This body carries everything in a 41 × 20 mm steering servo for wet tracks: 5,000 a year, 3 W of heat, 1.62 N m at the output. In mm from the footprint's centre and underside: the Ø17 motor at (−10.9, 0) faces z20, with Ø4 pilot and M1.6 screws on radius 5.7 at 57° and 237°; Ø2.52 pin feet sit under z21.1 at (−13.35, 3.60) and (−7.42, −1.93), a Ø1.5 dowel with its Ø4.68 pinion at (0.6, 0); the output's Ø6 × 3 bearing rests on z16 at (10.8, 0), and its lug (radius 6.2–7.6, 3.6 wide, down to z14.5) must stop at ±95°. Below it sit a 9 × 9 sensor from z10 up to z13.4, Ø4 bush above, M1.6 screws at y±6.2, a 1 mm board under z4.6 and a 5.6 wide grommet up to z6.6; the covers, with 0.6 O-rings and M2 screws at (±18.2, ±7.8), meet it at z2.7 and z15.5. The screws lie inside the rim O-rings, so each has its own 0.4 O-ring: the upper ones under the screw heads, the lower ones against this body at z2.7.

Heat and close seats point to aluminium. I mill it from 6061-T6 in two settings, one from below and one from above, so the pins, motor pilot and bearing spigot share one zero. Black anodising and three grooves 0.55 mm deep help it shed the 3 W.

The motor slides up a 17.1 mm bore to a roof 1.1 mm thick, which also holds the pin feet. A 5.3 mm scallop in the boss clears the pinion, and the dowel goes 2.8 mm into the deck. The output's bearing slides onto a 5.99 mm spigot, bored 4 mm for the sensor's bush. Round it runs a track 1.2 mm deep, whose flat ends meet the lug face to face.

A stepped rim, 0.7 mm in from the outline and 1.1 mm high, takes the O-ring at each seam. The corner threads are blind from both ends with 2.4 mm of metal between, so water can't pass along them. The board seats against a 0.6 mm ledge.

CAD program (CadQuery, mm):

```python
"""Middle case."""

import math
import cadquery as cq

CASE_L = 41
CASE_W = 20
CASE_R = 2
SCREW_X, SCREW_Y = 18.2, 7.8
CORNERS = [(SCREW_X, SCREW_Y), (-SCREW_X, SCREW_Y), (-SCREW_X, -SCREW_Y), (SCREW_X, -SCREW_Y)]
M2 = 2
M2_DRILL = 1.6
M16 = 1.6
M16_DRILL = 1.25
M16_CLEAR = 1.7
EDGE_BREAK, SEAT_BEVEL = 0.15, 0.3
RIM_INSET = 0.7
RIM_H = 1.1
RIM_R = 1.5
BASE_Z, DECK_Z = 2.7, 15.5
LOW_SHOULDER_Z, HIGH_SHOULDER_Z = BASE_Z + RIM_H, DECK_Z - RIM_H
GROOVES, GROOVE_Z, GROOVE_PITCH, GROOVE_H, GROOVE_DEPTH, GROOVE_BEVEL = 3, 6.4, 2, 0.8, 0.55, 0.4
BOSS_X, BOSS_D, BOSS_W, BOSS_Z = -10.5, 18.8, 18.2, 21.1
BOSS_END_X, BOSS_END_R = -18.2, 20  # the hollow cut across its end
BOSS_SCALLOP_D = 5.3  # clears pinion 3
CORNER_MOUTH = 2.3
CORNER_THREAD, CORNER_DRILL_DEPTH, LOW_CORNER_MOUTH = 4.5, 5.2, 2.1  # blind from both ends, so that no water passes the seams
BAY_X0, BAY_X1, BAY_W, BAY_R, BAY_Z, POCKET_X0 = -4.5, 19.2, 17.4, 2.2, 10, 2.4  # electronics bay
LEDGE_W, COLUMN_R = 0.6, 1.7  # seat of the board, and the metal round the screws
TRACK_R, TRACK_W, TRACK_DEPTH = 6.85, 2.7, 1.2  # track of the stop lug
SPIGOT_STEP_D, SPIGOT_SHORT = 7.4, 0.1  # the lower bearing slides onto it
SHIFT = 0.5
MOTOR_SHIFT = 0.3
MOTOR_PINION = (0.3, 9, MOTOR_SHIFT)
WHEEL_1 = (0.3, 20, -MOTOR_SHIFT)
PINION_1, WHEEL_2 = (0.3, 10, SHIFT), (0.3, 44, -SHIFT)
PINION_2, WHEEL_3 = (0.3, 11, SHIFT), WHEEL_2
PINION_3, OUTPUT_WHEEL = (0.4, 9, SHIFT), (0.4, 42, -SHIFT)
PIN_D = 1.5
PIN_PRESS = 0.01
LONG_PIN_DEPTH = 2.8
PIN_FOOT_D = 2.5
LEAD_IN = 0.1
OUTPUT_X = 10.8
OUTPUT_Z = 16
STOP_ANGLE = 95
BEARING_ID = 6
LOWER_W = 3
SEAT_PLAY = 0.01
STOP_W = 3.6
MOTOR_X, MOTOR_D, MOTOR_PLAY, MOTOR_Z = -10.9, 17, 0.1, 20
MOTOR_PILOT_D = 4
MOTOR_SCREW_R, MOTOR_SCREW_ANGLE, MOTOR_SINK_D = 5.7, 57, 2.6
POT_W = 9
POT_H = 3.5
POT_PLAY = 0.15
POT_EAR_Y = 6.2
POT_BUSH_D = 4
POT_THREAD = 2.9
POT_DRILL_DEPTH = 3.5
BOARD_Z = 3.6
BOARD_T = 1
SLOT_W = 5.6
SLOT_Z = 6.6


def polar(radius, angle, centre=(0, 0)):
    return centre[0] + radius * math.cos(math.radians(angle)), centre[1] + radius * math.sin(math.radians(angle))


def bearing_of(a, b):
    return math.degrees(math.atan2(b[1] - a[1], b[0] - a[0]))


def centres(pinion, wheel):
    return pinion[0] * (pinion[1] + wheel[1]) / 2


def apex(a, from_a, b, from_b):
    """The point at these distances from a and b, left of the line from a to b."""
    base = math.dist(a, b)
    return polar(from_a, bearing_of(a, b) + math.degrees(math.acos((from_a**2 + base**2 - from_b**2) / (2 * from_a * base))), a)


PIN_2_ANGLE = 193.5
MOTOR_AT, OUTPUT_AT = (MOTOR_X, 0), (OUTPUT_X, 0)
PIN_3_AT = (OUTPUT_X - centres(PINION_3, OUTPUT_WHEEL), 0)
PIN_2_AT = polar(centres(PINION_2, WHEEL_3), PIN_2_ANGLE, PIN_3_AT)
PIN_1_AT = apex(MOTOR_AT, centres(MOTOR_PINION, WHEEL_1), PIN_2_AT, centres(PINION_1, WHEEL_2))
SPIGOT_Z = OUTPUT_Z + LOWER_W - SPIGOT_SHORT
SPIGOT_D = BEARING_ID - SEAT_PLAY
MOTOR_SCREWS = [polar(MOTOR_SCREW_R, MOTOR_SCREW_ANGLE + side, MOTOR_AT) for side in (0, 180)]
POT_SCREWS = [(OUTPUT_X, side * POT_EAR_Y) for side in (1, -1)]
LEDGE_Z = BOARD_Z + BOARD_T


def level(z):
    return cq.Workplane("XY", origin=(0, 0, z))


def case_outline(inset=0.0):
    return cq.Sketch().rect(CASE_L - 2 * inset, CASE_W - 2 * inset).vertices().fillet(CASE_R - inset)


def rim_outline():
    return cq.Sketch().rect(CASE_L - 2 * RIM_INSET, CASE_W - 2 * RIM_INSET).vertices().fillet(RIM_R)


def boss():
    height = BOSS_Z - DECK_Z
    return (
        level(DECK_Z).moveTo(BOSS_X, 0).circle(BOSS_D / 2).extrude(height)
        .intersect(level(DECK_Z).rect(CASE_L, BOSS_W).extrude(height))
        .cut(level(DECK_Z).moveTo(BOSS_END_X - BOSS_END_R, 0).circle(BOSS_END_R).extrude(height))
        .cut(level(DECK_Z).moveTo(*PIN_3_AT).circle(BOSS_SCALLOP_D / 2).extrude(height))
        .faces(">Z").edges().chamfer(LEAD_IN)
    )


def bay_outline(width):
    """The electronics bay: from the motor to the end wall, its corners cut off round the two screws."""
    diagonal = SCREW_X + SCREW_Y - COLUMN_R * math.sqrt(2)
    half = [(BAY_X0, width / 2), (diagonal - width / 2, width / 2), (BAY_X1, diagonal - BAY_X1)]
    points = [(x, -y) for x, y in half] + half[::-1]
    return cq.Sketch().polygon(points + points[:1]).vertices().fillet(BAY_R)


def sensor_pocket():
    """Room for the potentiometer, widened towards the motor to save weight."""
    def room(length, width):
        return (
            cq.Workplane("XY", origin=(POCKET_X0, 0, BAY_Z))
            .box(length, width, POT_H, centered=(False, True, False))
            .edges("|Z").fillet(BAY_R)
        )
    return room(BAY_X1 - POCKET_X0, POT_W + 2 * POT_PLAY).union(
        room(OUTPUT_X - COLUMN_R - POCKET_X0, BAY_W - 2 * LEDGE_W)
    )


def track():
    """Its flat ends meet the flanks of the stop lug face to face."""
    outer, inner = TRACK_R + TRACK_W / 2, TRACK_R - TRACK_W / 2

    def corner(radius, side):
        return polar(radius, side * (STOP_ANGLE + math.degrees(math.asin(STOP_W / 2 / radius))), OUTPUT_AT)

    return (
        level(DECK_Z)
        .moveTo(*corner(outer, -1))
        .threePointArc((OUTPUT_X + outer, 0), corner(outer, 1))
        .lineTo(*corner(inner, 1))
        .threePointArc((OUTPUT_X + inner, 0), corner(inner, -1))
        .close()
        .extrude(-TRACK_DEPTH)
    )


case = (
    level(LOW_SHOULDER_Z)
    .placeSketch(case_outline())
    .extrude(HIGH_SHOULDER_Z - LOW_SHOULDER_Z)
    .faces("|Z").edges().chamfer(EDGE_BREAK)
)
for z in (GROOVE_Z + k * GROOVE_PITCH for k in range(GROOVES)):  # cooling grooves, the lower lip bevelled
    core = level(z).placeSketch(case_outline(GROOVE_DEPTH)).extrude(GROOVE_H)
    case = case.cut(level(z).placeSketch(case_outline()).extrude(GROOVE_H).cut(core))
    lip = case.faces("|Z").faces(
        cq.selectors.BoxSelector((-CASE_L, -CASE_W, z - LEAD_IN), (CASE_L, CASE_W, z + LEAD_IN))
    ).val()
    case = case.newObject(lip.outerWire().Edges()).chamfer(GROOVE_BEVEL)

case = case.union(level(BASE_Z).placeSketch(rim_outline()).extrude(DECK_Z - BASE_Z))
case = case.faces("<Z or >Z").edges().chamfer(EDGE_BREAK)  # lead-ins for the covers
case = case.union(boss())

# spigot of the lower bearing
case = case.union(level(DECK_Z).moveTo(*OUTPUT_AT).circle(SPIGOT_STEP_D / 2).extrude(OUTPUT_Z - DECK_Z))
case = case.union(
    level(DECK_Z).moveTo(*OUTPUT_AT).circle(SPIGOT_D / 2).extrude(SPIGOT_Z - DECK_Z)
    .faces(">Z").edges().chamfer(SEAT_BEVEL)
)
case = case.cut(track())

# the bore breaks through the hollow end of the boss as a window
case = case.cut(level(0).moveTo(*MOTOR_AT).circle((MOTOR_D + MOTOR_PLAY) / 2).extrude(MOTOR_Z))
case = case.cut(level(0).placeSketch(bay_outline(BAY_W)).extrude(LEDGE_Z))
case = case.cut(level(0).placeSketch(bay_outline(BAY_W - 2 * LEDGE_W)).extrude(BAY_Z))
case = case.cut(sensor_pocket())

# slot of the grommet
case = case.cut(level(0).moveTo(CASE_L / 2, 0).rect(2 * CASE_R, SLOT_W).extrude(SLOT_Z))

case = case.copyWorkplane(level(SPIGOT_Z)).pushPoints([OUTPUT_AT]).hole(POT_BUSH_D, SPIGOT_Z - BAY_Z)
case = (
    case.copyWorkplane(level(BOSS_Z))
    .pushPoints([MOTOR_AT]).hole(MOTOR_PILOT_D, BOSS_Z - DECK_Z)
    .pushPoints([PIN_1_AT, PIN_2_AT]).cskHole(PIN_FOOT_D, PIN_FOOT_D + LEAD_IN, 90, BOSS_Z - DECK_Z)
    .pushPoints(MOTOR_SCREWS).cskHole(M16_CLEAR, MOTOR_SINK_D, 90, BOSS_Z - DECK_Z)
)
case = (
    case.copyWorkplane(level(DECK_Z))
    .pushPoints([PIN_3_AT]).cskHole(PIN_D - PIN_PRESS, PIN_D + LEAD_IN, 90, LONG_PIN_DEPTH)
)
case = case.cut(level(BAY_Z).pushPoints(POT_SCREWS).circle(M16 / 2).extrude(POT_THREAD))
case = case.cut(level(BAY_Z).pushPoints(POT_SCREWS).circle(M16_DRILL / 2).extrude(POT_DRILL_DEPTH))

for z, up, mouth in ((DECK_Z, 1, CORNER_MOUTH), (BASE_Z, -1, LOW_CORNER_MOUTH)):
    case = (
        case.copyWorkplane(cq.Workplane(cq.Plane((0, 0, z), (1, 0, 0), (0, 0, up))))
        .pushPoints(CORNERS).hole(M2_DRILL, CORNER_DRILL_DEPTH)
        .pushPoints(CORNERS).cskHole(M2, mouth, 90, CORNER_THREAD)
    )

result = case
```
